A ceramic mixer cartridge must be connected to a valve pot in the wall. Datum: the cartridge's sealing face on the axis; x right, y up, z outward, in mm.
- Pot: bore 29.4, floor z -13.6, hot and cold ports at x ±5.4, y -3.1. Key slot 7 x 1.8 at y 12, bottom z -15. Mixed water leaves through the rest of the floor.
- Cartridge: 25 diameter; 4.5 ports on a 6.25 radius, the upper one mixed, the lower two hot and cold; seals 7.4 across. Two pins, 3 diameter x 3, at x ±8, y 4.6. It must stay put until clamped from the front.
- Floor seal: two rubber rings, 9.2 outside, 6.2 bore, 2 thick, joined by a strap 2 wide and 1.4 thick.
- An O-ring 26 x 2 keeps mixed water from passing forward.
- Drinking water, 10 bar, 70 °C.
- 8,000 a year.

Three waterways in a 29.4 mm bore call for a moulding. PPS-GF40 stays stiff in hot water under the clamping force.

The deck carries the cartridge's seals and has holes for its pins. Two joined bosses take hot and cold water to the floor. Their ends have counterbores 1.6 mm deep, which squeeze the 2 mm rings by 20 % and back them on the outside. The third hole opens into the hollow round the bosses, where the mixed water leaves.

A key in the pot's slot sets the angle and is the third foot beside the bosses. At the slot's own 7 x 1.8 mm it would have no play and might not enter, so it is 6.8 x 1.5 mm. This leaves 0.1 mm at each end and 0.15 mm on each face. The latter is more than the 0.12 mm between the rim and the pot, so the bore centres the adapter, not the key. In front, a cradle of 25.2 mm bore and 12 mm length holds the cartridge until it is clamped.

The O-ring's groove, 26.2 mm across, leaves 1.6 mm for the 2 mm cord. The mould parts at this groove, which is turned afterwards, so no flash crosses the seal.

The model, in CadQuery:

```python
"""Adapter."""

from math import cos, radians, sin
import cadquery as cq

IN_WALL = 25  # how far the valve reaches into the wall
SIDES = (-1, 1)
GROOVE_W = 2.5
ADAPTER_D, ADAPTER_L, ADAPTER_DECK, ADAPTER_WALL = 29.2, 12, 2.5, 3.4  # for a pot of 29.4
ADAPTER_GROOVE_D, ADAPTER_GROOVE_AT = 26.2, 4  # O-ring 26 x 2
CRADLE_D, CRADLE_L = 25.2, 12  # holds the cartridge until it is clamped
INLET_D = 11.6
TWIN_D = 9
TWIN_SEAT = 1.6
STRAP_W = 2
CART_X = -10
CART_PORT = 4.5
CART_PORT_R = 6.25
CART_PINS, CART_PIN = [(-8, 4.6), (8, 4.6)], 3
INLETS = [(side * CART_PORT_R * cos(radians(30)), -CART_PORT_R * sin(radians(30))) for side in SIDES]  # hot, cold


def make_adapter_moulding():
    """Origin on the face that the cartridge seals on."""
    rim = cq.Workplane("XY").workplane(offset=-ADAPTER_GROOVE_AT)
    adapter = rim.circle(ADAPTER_D / 2).extrude(ADAPTER_GROOVE_AT + CRADLE_L, taper=1)
    adapter = adapter.union(rim.circle(ADAPTER_D / 2).extrude(-3, taper=1))
    adapter = adapter.cut(cq.Workplane(obj=cq.Solid.makeCone(CRADLE_D / 2, CRADLE_D / 2 + 0.11, CRADLE_L)))
    adapter = adapter.faces(">Z").edges(cq.selectors.RadiusNthSelector(0)).chamfer(0.6)
    adapter = adapter.union(
        cq.Workplane("XY")
        .workplane(offset=-ADAPTER_GROOVE_AT - 3)
        .circle(ADAPTER_D / 2 - 1)
        .extrude(ADAPTER_GROOVE_AT + 3 - ADAPTER_L, taper=1)
    )

    end = cq.Workplane("XY").workplane(offset=-ADAPTER_L)
    adapter = adapter.cut(end.circle(ADAPTER_D / 2 - ADAPTER_WALL).extrude(ADAPTER_L - ADAPTER_DECK, taper=1))
    for x, y in INLETS:
        inlet = cq.Solid.makeCone(
            INLET_D / 2,
            INLET_D / 2 + 0.15,
            ADAPTER_L + TWIN_SEAT - ADAPTER_DECK,
            pnt=cq.Vector(x, y, -ADAPTER_L - TWIN_SEAT),
        )
        adapter = adapter.union(cq.Workplane(obj=inlet))
    deck = cq.Workplane("XY").workplane(offset=-ADAPTER_DECK)
    adapter = adapter.union(deck.pushPoints(CART_PINS).circle(3.2).extrude(-2.8, taper=1))

    adapter = adapter.cut(end.pushPoints(INLETS).circle(TWIN_D / 2).extrude(-TWIN_SEAT))
    adapter = adapter.cut(end.center(0, INLETS[0][1]).rect(CART_PORT_R, STRAP_W).extrude(-TWIN_SEAT))
    # the key that the pot holds, in a slot of 7 x 1.8; with the inlets it is the third foot
    adapter = adapter.union(
        end.center(0, ADAPTER_D / 2 - 2.6).rect(6.8, 1.5).extrude(-(IN_WALL + CART_X - ADAPTER_L))
    )
    adapter = adapter.cut(
        end.polarArray(CART_PORT_R, 90, 360, 3).circle(CART_PORT / 2 + 0.15).extrude(ADAPTER_L, taper=0.7)
    )
    return adapter.cut(cq.Workplane("XY").pushPoints(CART_PINS).circle(CART_PIN / 2 + 0.1).extrude(-3.4))


groove = (
    cq.Workplane("XY")
    .workplane(offset=-ADAPTER_GROOVE_AT)
    .circle(ADAPTER_D)
    .circle(ADAPTER_GROOVE_D / 2)
    .extrude(GROOVE_W / 2, both=True)
)

result = make_adapter_moulding().cut(groove)
```
